- Needed: 1,200 a year, two for each clean-room linear axis.
- Job: hold one end of a stainless sealing band, 75 mm wide and 0.1 thick, flat on the deck against a pull of 5 N.
- Datum: the middle of the bracket's top face, which is flush with the deck.
- Bracket: top face 59 wide and 20 long, along the axis. Two M4 threads, 10 deep, 23 either side of the middle. The deck continues level on both sides.
- Band: it has a slot for each screw, 4.5 wide and 7.5 long, along the axis. These slots must not stay open to the room.
- Two countersunk M3 screws in the deck, heads 6.7 in diameter, 41.5 either side of the middle, must stay reachable.
- The carriage's skirt, 1 above the deck, can come within 13 of the middle in a crash. Tooling passes 18 above the deck.
- Air: ISO class 5; nothing should catch a wiping cloth.

A flat bar does this job: 75 x 20 x 3 mm, laser-cut from 5052-H32 aluminium, then drilled and countersunk in a jig.

The pull is small. With friction of 0.15 on both faces of the band, 5/(2·0.15) = 17 N of clamping force holds it, far less than two M4 screws give. The other needs therefore set the sizes:

- **75 wide:** it presses the band over its full width, so no edge can lift. It still ends 0.6 short of the M3 heads in the deck.
- **20 long:** it matches the bracket's top and laps the band's slots by 6 at each end, which closes them. The carriage's skirt stays 3 away in a crash.
- **3 thick:** the head of a countersunk M4 is about 2.5 deep, so it sinks flush with metal left beneath. In 2 mm sheet it would come out underneath and press on the bracket instead of the clamp.

The corners have a 2 mm radius. The clamp is tumbled and anodised, so no burr cuts the band or a cloth.

The model, in CadQuery:

```python
"""Band clamp."""

import cadquery as cq

BRACKET_T = 20
BAND_W = 75
CLAMP_T, CLAMP_SCREW_X = 3, 23
BOTH = (-1, 1)
CLEAR = {3: 3.4, 4: 4.5, 5: 5.5, 6: 6.6}
SUNK_HEAD = 2.24  # ISO 10642, times the thread


def make_band_clamp():
    return (
        cq.Workplane("XY")
        .box(BAND_W, BRACKET_T, CLAMP_T, centered=(True, True, False))
        .edges("|Z")
        .fillet(2)
        # clamp screws
        .faces(">Z")
        .workplane(origin=(0, 0, CLAMP_T))
        .pushPoints([(s * CLAMP_SCREW_X, 0) for s in BOTH])
        .cskHole(CLEAR[4], SUNK_HEAD * 4, 90)
    )


result = make_band_clamp()
```
